Two guide rails are screwed to the top of an aluminium beam, and this part holds the screws from below. Each rail is 990 mm long with 17 M5 screws at 60 mm pitch, the middle one at the rail's middle. The screws reach 11 mm below the beam's top face.

Under each rail runs an undercut slot, open at the beam's ends: mouth 6 mm wide, lips 3 mm thick, and behind them a space 10.6 mm wide and 10 mm deep. The beam is 6063-T6.

A ball block 92 mm long can pull the rail upward with 6 kN when the carriage runs onto its end stop. The unit works indoors with some splashes. We need 600 rails' worth a year, and fitters must be able to start every screw without hunting for its thread.

Seventeen loose nuts would have to be lined up under each rail. One strip with all the threads at 60 mm pitch slides in from the beam's end and lines up at once.

It also spares the lips. After the slot's rounded corners, about 1.3 mm bears on each side. An M5 screw tightened to some 6.5 kN would press a 16 mm nut on them with 156 MPa. Spread over the 60 mm pitch, a continuous strip comes down toward 42 MPa.

The section is 10 × 8 mm bright flat bar: 0.6 mm of side play in the slot, and 2 mm free below. The screws end level with its underside, so nearly all 8 mm of thread carry, about 1.5 times the screw's diameter. That is enough in mild steel S235. The bar is sawn to 990 mm, drilled and tapped through in a jig, and zinc plated against splashes.

CAD program (FreeCAD, mm):

```python
"""Nut strip. The origin is its middle, 7 mm below the beam's top face; x runs along the rail, z up."""

import FreeCAD as App
import Part
from FreeCAD import Vector

RAIL_LENGTH = 990
RAIL_PITCH = 60
RAIL_SCREWS = 17
STRIP_WIDTH = 10
STRIP_HEIGHT = 8
THREAD = 5

RAIL_X = [RAIL_PITCH * (k - RAIL_SCREWS // 2) for k in range(RAIL_SCREWS)]


def make_nut_strip():
    corner = Vector(-RAIL_LENGTH / 2, -STRIP_WIDTH / 2, -STRIP_HEIGHT / 2)
    strip = Part.makeBox(RAIL_LENGTH, STRIP_WIDTH, STRIP_HEIGHT, corner)
    holes = [Part.makeCylinder(THREAD / 2, STRIP_HEIGHT + 2, Vector(x, 0, -STRIP_HEIGHT / 2 - 1)) for x in RAIL_X]
    return strip.cut(Part.makeCompound(holes))


result = make_nut_strip()
Part.show(result)
```
